When the thumb ejects a pipette tip, a rod pushes this piece 6 mm down, and it carries a sleeve that strips the tip; up to 45 N. Let zero be the sleeve's top rim when screwed home. The rod is 4 mm across, 13.4 mm off the axis, ends at 1.5, and has a groove at 11.5, 3.6 mm across and 0.6 mm wide at its floor. The sleeve has a 20.6 mm bore 4 mm deep, then a 19 × 0.75 inside thread for 5.5 mm. It is unscrewed up to two turns to set its reach, and a 19 × 1 mm O-ring in its bore must hold that setting. Inside, a nut widens from 18.7 mm at 3 to 22 mm at 16.8, above a 13.9 mm tip holder. The piece must pull off the rod by hand. 10,000 a year.

A screw on the rod would need a tool, so the ring snaps on. That asks for a plastic that bends often without cracking, and it is moulded in polypropylene.

A lug, 7.4 mm across and 13.5 mm high, holds the rod in a 4.13 mm socket. The rod pushes on the socket's floor, so the snap never carries the ejecting force. A 2.2 mm slit splits the lug into two jaws 9 mm long. Their 3.7 mm bead lies slack in the rod's groove and rides out over ramps. The pull is estimated at 20 to 39 N and has to be tested.

Below, 5 mm of thread takes the sleeve. A 20.3 mm step ends 2 mm below the rim and backs the O-ring, so it stays in the sleeve's bore over both turns. The 0.8 mm gap there squeezes it 20%.

The inside widens upward to clear the nut.

The part in FreeCAD (millimetres):

```python
"""Ejector ring."""

import math

import FreeCAD as App
import Part
from FreeCAD import Vector

ROD_D = 4
ROD_Y = 13.4
ROD_Z = 157
LUG_D = 7.4
LUG_H = 13.5
CATCH_AT = 10
CATCH_W = 0.6
CATCH_RAMP = 0.45
BEAD_D = 3.7
JAW_GAP = 2.2
RING_Z = 155.5
RING_H = 4.5
RING_D = 22.8
REACH_THREAD = (19, 0.75)
REACH_L = 5
FRICTION_SEAT = (20.6, 4)
FRICTION_STEP = (20.3, 2)  # backs the friction ring, so that it stays in the sleeve's seat at every reach


def profile(*points):
    """Half a section through a round piece, from (diameter, z)."""
    corners = [Vector(d / 2, 0, z) for d, z in points]
    return Part.Face(Part.makePolygon(corners + corners[:1]))


def revolved(face):
    """A half section turned fully about the z axis."""
    return face.revolve(Vector(0, 0, 0), Vector(0, 0, 1), 360)


def catch(d, neck, z):
    """The flanks of the rod's groove or the jaws' bead, as (diameter, z) upward."""
    return [(d, z - CATCH_W / 2 - CATCH_RAMP), (neck, z - CATCH_W / 2), (neck, z + CATCH_W / 2), (d, z + CATCH_W / 2 + CATCH_RAMP)]


end, floor, socket = -FRICTION_SEAT[1] - REACH_L, ROD_Z - RING_Z, ROD_D + 0.13
step, drop = FRICTION_STEP

lug = Part.makeCone(LUG_D / 2, LUG_D / 2 - LUG_H * math.tan(math.radians(0.6)), LUG_H, Vector(0, ROD_Y, 0))
body = revolved(profile((0, end), (REACH_THREAD[0], end), (REACH_THREAD[0], -drop), (step, -drop), (step, 0), (RING_D, 0),
                        (RING_D - 0.1, RING_H), (0, RING_H)))
ring = lug.fuse(body).removeSplitter()

bore = revolved(profile((0, end), (16.2, end), (16.4, 1.5), (19.3, 1.5), (19.5, RING_H), (21.8, LUG_H), (0, LUG_H)))
ring = ring.cut(bore)

# the rod pushes on the socket's floor; the bead lies slack in its groove, under a wide mouth
rod_socket = revolved(profile((0, floor), (ROD_D + 0.05, floor), *catch(socket, BEAD_D, floor + CATCH_AT)[:3],
                              (ROD_D + 1.4, LUG_H), (0, LUG_H)))
ring = ring.cut(rod_socket.translated(Vector(0, ROD_Y, 0)))

# the slit leaves two sprung jaws
low = JAW_GAP / 2
high = low + (LUG_H - RING_H) * math.tan(math.radians(1))
y = ROD_Y - 6
slit = Part.Face(Part.makePolygon([
    Vector(-low, y, RING_H),
    Vector(low, y, RING_H),
    Vector(high, y, LUG_H),
    Vector(-high, y, LUG_H),
    Vector(-low, y, RING_H),
])).extrude(Vector(0, 12, 0))
ring = ring.cut(slit).removeSplitter()

result = ring
Part.show(result)
```
